Ten road wheels and two idlers on each tracked carrier turn on fixed 20 mm axles between side walls 102 mm apart, and one hub is to serve them all, 3,600 a year. It houses two sealed 6204 bearings (20 x 47 x 14 mm) whose inner rings are held 60 mm apart by a sleeve with a 38 mm collar; outside each bearing a fixed spacer has a 46.4 mm rim that should sit in the hub's mouth and keep mud off the seal. A road wheel has two pressed treads with 56.2 mm bores, their inner faces 44 mm apart, while an idler has one central disc, 15 mm thick with a 60.4 mm bore; all are welded on, and one tread may take 3 kN from a stone.

Starting from thick S355 tube saves drilling out a solid bar, and the steel welds well to the treads. The hub is turned to 98 mm long, which leaves 2 mm to each wall.

A central collar, 60 mm across and 44 long, serves both wheels. Its end faces set the two treads 44 mm apart on the 56 mm ends, and the idler's disc slides over its middle.

Welding would distort a finished bearing seat, so the seats are bored to 46.98 mm afterwards, a light press for the 47 mm bearing. They start 30 mm from the middle, to match the sleeve, and are 19 mm deep. The bearing takes 14, and the last 5 form the mouth round the spacer's rim, with about 0.3 mm of gap.

Between the seats the bore is 42 mm. That leaves a 2.5 mm shoulder behind each outer ring and lets the sleeve's collar pass.

CAD program (build123d, mm):

```python
"""Wheel hub."""

from build123d import *

LEAD_IN = 0.5
HUB_L, HUB_D, HUB_COLLAR_D, HUB_COLLAR_L, HUB_BORE, HUB_SEAT = 98, 56, 60, 44, 42, 46.98
SLEEVE_L = 60


def turned(profile):
    """A round piece from its half section, as (radius, z)."""
    with BuildPart() as part:
        with BuildSketch(Plane.XZ):
            Polygon(*profile, align=None)
        revolve(axis=Axis.Z)
    return part.part


def both_ends(half):
    """A half section and its mirror image about z = 0."""
    return [*half, *((r, -z) for r, z in reversed(half))]


end, seat = HUB_L / 2, SLEEVE_L / 2

result = turned(both_ends([(HUB_COLLAR_D / 2, HUB_COLLAR_L / 2), (HUB_D / 2, HUB_COLLAR_L / 2), (HUB_D / 2, end - LEAD_IN), (HUB_D / 2 - LEAD_IN, end),
                         (HUB_SEAT / 2 + LEAD_IN, end), (HUB_SEAT / 2, end - LEAD_IN), (HUB_SEAT / 2, seat), (HUB_BORE / 2, seat)]))
```
